A robot's motor wheel turns on this fixed shaft, held from inboard only. From the tyre's middle, outboard positive, it carries a 20 mm bearing at -45 to -33 and a 17 mm one at 32 to 44, both thrusting toward the middle; a lip seal that turns with the wheel on a 20 mm journal at -53 to -46; 17 mm hubs at -15 to -6 and 23.5 to 31.7, each on a 4 x 4 x 8 key; 17 mm bearings from -6 to 8; a sensor board on its end at 44, with M2 screws 6.25 mm off the axis; and a 20 mm reamed seat from -65.5 to -107.5, where a bar 16 mm wide, centred at -96.5, presses down with 5 kN. Leads of 5, 2.5 and 2 mm enter between -31 and -17 and one of 2 mm at the outer end, all leaving inboard; a bump brings 5.6 kN up at the tyre and the drive 15.7 N m, in wet fields, for 200 shafts a year.

The bump bends the shaft most where it enters its seat, 65.5 mm from the tyre's middle. With 20 mm outside and a 12 mm bore, the stress is 5,600 x 65.5 / 684 = 537 MPa. That calls for tempered 42CrMo4, with a yield of about 750. It is turned, bored, milled, and ground on its journals. Bare, it would rust in wet fields where it leaves the wheel's seal, and wear the seal's lip. So the 20 mm end gets 25 µm of chemical nickel up to the collar, and is ground 0.05 mm smaller first, to end at its size. The shaft is then baked at about 200 °C, to drive out the bath's hydrogen, which can crack steel this strong.

A 24 mm collar from -33 to -15 takes both thrusts. The leads enter through a slot in this collar, where the section can spare it. The 12 mm bore ends at -18, and an 8 mm bore carries the sensor's lead on to the outer end, leaving metal for the two M2 threads.

A notch 1.5 mm deep and 16.4 mm long receives the clamping bar, so the shaft can't pull out. Its flat reaches 5.3 mm to each side: 5 kN x 5.3 mm = 26 N m against turning, where the drive asks 15.7.

CAD program (CadQuery, mm):

```python
"""Axle. z runs outboard from the tyre's middle, and y is up."""

from math import radians, tan
import cadquery as cq

TRACK = 425
AXLE_R, AXLE_END_R, AXLE_IN_Z, AXLE_OUT_Z, JOURNAL_PLAY = 8.5, 10, -108, 44, 0.005  # the journals are 17 and 20 g6, the 20 with 0.025 of nickel on it
AXLE_FLAT = 8.5
COLLAR_R, COLLAR_Z = 12, (-33, -15)
AXLE_MOUTH_R = 4.6  # the encoder board's underside has copper only inside this
AXLE_BORES = ((12, -18), (8, -18.5))  # diameter and end of the inboard and of the outboard bore
CABLE_SLOT, CABLE_SLOT_FLOOR = (9.5, -31, -16.5), 0  # width, from, to
KEY_W = 4
KEY_L = 8
KEY_SEAT = 2.5
KEY_SEATS = [(-10.5, KEY_L), (27.6, KEY_L + KEY_W)]  # middle, length
ENCODER_SCREW_R = 6.25
ENCODER_THREAD = 4.5
AXLE_BLOCK_X = 126
CAP = (16, 42)
CAP_X = -10
PITCH = {2: 0.4, 3: 0.5, 4: 0.7, 5: 0.8, 6: 1, 8: 1.25}


def turn(profile):
    """Revolves (radius, z) points about z."""
    return cq.Workplane("XZ").polyline(profile).close().revolve(360, (0, 0, 0), (0, 1, 0))


def tap(body, plane, points, d, depth):
    """A blind thread, drilled three pitches deeper."""
    holes = cq.Workplane(plane).pushPoints(points)
    thread = holes.circle(d / 2).extrude(-depth)
    core = holes.circle(round(d - PITCH[d], 1) / 2).extrude(-(depth + 3 * PITCH[d]))
    return body.cut(thread).cut(core)


JOURNAL_R, END_JOURNAL_R = AXLE_R - JOURNAL_PLAY, AXLE_END_R - JOURNAL_PLAY
AXLE_FLAT_Z = [AXLE_BLOCK_X + CAP_X - TRACK / 2 + s * (CAP[0] / 2 + 0.2) for s in (-1, 1)]
AXLE_INBOARD = [(AXLE_END_R - 1, AXLE_IN_Z), (END_JOURNAL_R, AXLE_IN_Z + 1.5), (END_JOURNAL_R, COLLAR_Z[0]), (COLLAR_R, COLLAR_Z[0])]
AXLE_OUTBOARD = [(AXLE_R - 0.5, AXLE_OUT_Z), (JOURNAL_R, AXLE_OUT_Z - 0.5), (JOURNAL_R, COLLAR_Z[1]), (COLLAR_R, COLLAR_Z[1])]
ENCODER_SCREW_AT = [(-ENCODER_SCREW_R, 0), (ENCODER_SCREW_R, 0)]
ON_AXLE = cq.Plane(origin=(0, 0, 0), xDir=(0, 0, 1), normal=(0, 1, 0))

axle = turn([(0, AXLE_IN_Z), *AXLE_INBOARD, *AXLE_OUTBOARD[::-1], (0, AXLE_OUT_Z)])

# inboard bore with its drill point, and outboard bore with its chamfered mouth
(in_d, in_end), (out_d, out_end) = AXLE_BORES
axle = axle.cut(turn([
    (0, AXLE_IN_Z),
    (in_d / 2, AXLE_IN_Z),
    (in_d / 2, in_end),
    (0, in_end + in_d / 2 * tan(radians(20))),
]))
axle = axle.cut(turn([
    (0, out_end),
    (out_d / 2, out_end),
    (out_d / 2, AXLE_OUT_Z - (AXLE_MOUTH_R - out_d / 2)),
    (AXLE_MOUTH_R, AXLE_OUT_Z),
    (0, AXLE_OUT_Z),
]))

# flat under the cap
axle = axle.cut(
    cq.Workplane("XY")
    .box(2 * AXLE_END_R, AXLE_END_R - AXLE_FLAT, AXLE_FLAT_Z[1] - AXLE_FLAT_Z[0], centered=(True, False, False))
    .translate((0, AXLE_FLAT, AXLE_FLAT_Z[0]))
)

# cable slot
axle = axle.cut(
    cq.Workplane(ON_AXLE)
    .workplane(offset=CABLE_SLOT_FLOOR)
    .center(sum(CABLE_SLOT[1:]) / 2, 0)
    .slot2D(CABLE_SLOT[2] - CABLE_SLOT[1], CABLE_SLOT[0])
    .extrude(COLLAR_R + 1)
)

# key seats
for z, length in KEY_SEATS:
    axle = axle.cut(
        cq.Workplane(ON_AXLE)
        .workplane(offset=AXLE_R - KEY_SEAT)
        .center(z, 0)
        .slot2D(length, KEY_W)
        .extrude(KEY_SEAT)
    )

# encoder screws
axle = tap(axle, cq.Plane.XY(origin=(0, 0, AXLE_OUT_Z)), ENCODER_SCREW_AT, 2, ENCODER_THREAD)

result = axle
```
